Under each motor of a drone is a hollow pod, open below. This piece closes it and carries the motor's speed controller. Datum: motor axis, x outward along the arm, mm.

- Pod outline: 29 wide from x −47 to −44.5, widening to 42 at x −36, then straight. Corner radii are 5.5 at x −44.5 and 8 at x −36; the nose curves in from x 19 with radius 12.
- A lamp lens takes over at x 22.2.
- M2.5 screws at (−33, ±17) and (19, ±17).
- The controller, 44 × 25 mm and 26 g, is stuck on the inside, centred at (−9, 0). It must shed heat to the air below.
- It comes out with the controller for repair.
- Dusty fields, up to 40 °C; 800 a year.

The load is only 26 g, so heat and handling decide. The floor is 1 mm aluminium 6061-T6, laser-cut flat and anodised: it conducts heat away from the controller and needs no bending or tool.

Its edge follows the pod's outline and stops at x 22, leaving 0.2 mm to the lens. Four 2.9 mm holes take the M2.5 screws.

Air reaches the controller's underside through a 30 × 8 mm window centred at (−3, 0) and a 30 × 2.5 mm slot on each side of it, at y ±10. All three lie within the controller's 44 × 25 mm footprint, so the controller itself covers them and they open no path for dust into the pod. About 700 mm² of metal remains under it for the adhesive: 1,100 − 240 − 150.

The model, in CadQuery:

```python
"""Pod floor."""

import cadquery as cq

M25_CLEAR = 2.9
POD_W = 42
POD_HALF = 14.5
POD_FLOOR_T = 1
POD_REAR = -47
POD_SHOULDER = -36
POD_NOSE = 31
NOSE_R = 12
FLOOR_SCREW_Y, FLOOR_REAR_X, FLOOR_NOSE_X, FLOOR_END = 17, -33, 19, 22


def pod_plan(thickness, start=POD_REAR, end=POD_NOSE, inset=0):
    """The pod seen from above, between two values of x."""
    half = POD_W / 2 - inset
    side = [(POD_REAR, POD_HALF), (POD_REAR + 2.5, POD_HALF), (POD_SHOULDER, half), (POD_NOSE - inset, half)]
    span = (
        cq.Workplane("XY")
        .center((start + end) / 2, 0)
        .rect(end - start, POD_W + 2)
        .extrude(thickness)
    )
    return (
        cq.Workplane("XY")
        .polyline([(x, -y) for x, y in side] + side[::-1])
        .close()
        .extrude(thickness)
        .edges("|Z")
        .filter(lambda e: abs(e.Center().x - POD_SHOULDER) < 0.01)
        .fillet(8)
        .edges("|Z")
        .filter(lambda e: abs(e.Center().x - (POD_REAR + 2.5)) < 0.01)
        .fillet(5.5)
        .edges("|Z and >X")
        .fillet(NOSE_R - inset)
        .intersect(span)
    )


window = (
    cq.Workplane("XY")
    .center(-3, 0)
    .rect(30, 8)
    .extrude(POD_FLOOR_T)
    .edges("|Z")
    .fillet(1.5)
)

result = (
    pod_plan(POD_FLOOR_T, end=FLOOR_END)
    .faces(">Z")
    .workplane(origin=(0, 0, 0))
    .pushPoints([(x, side * FLOOR_SCREW_Y) for x in (FLOOR_REAR_X, FLOOR_NOSE_X) for side in (1, -1)])
    .hole(M25_CLEAR)
    .faces(">Z")
    .workplane(origin=(0, 0, 0))
    .pushPoints([(-3, 10), (-3, -10)])
    .slot2D(30, 2.5)
    .cutThruAll()
    .cut(window)
)
```
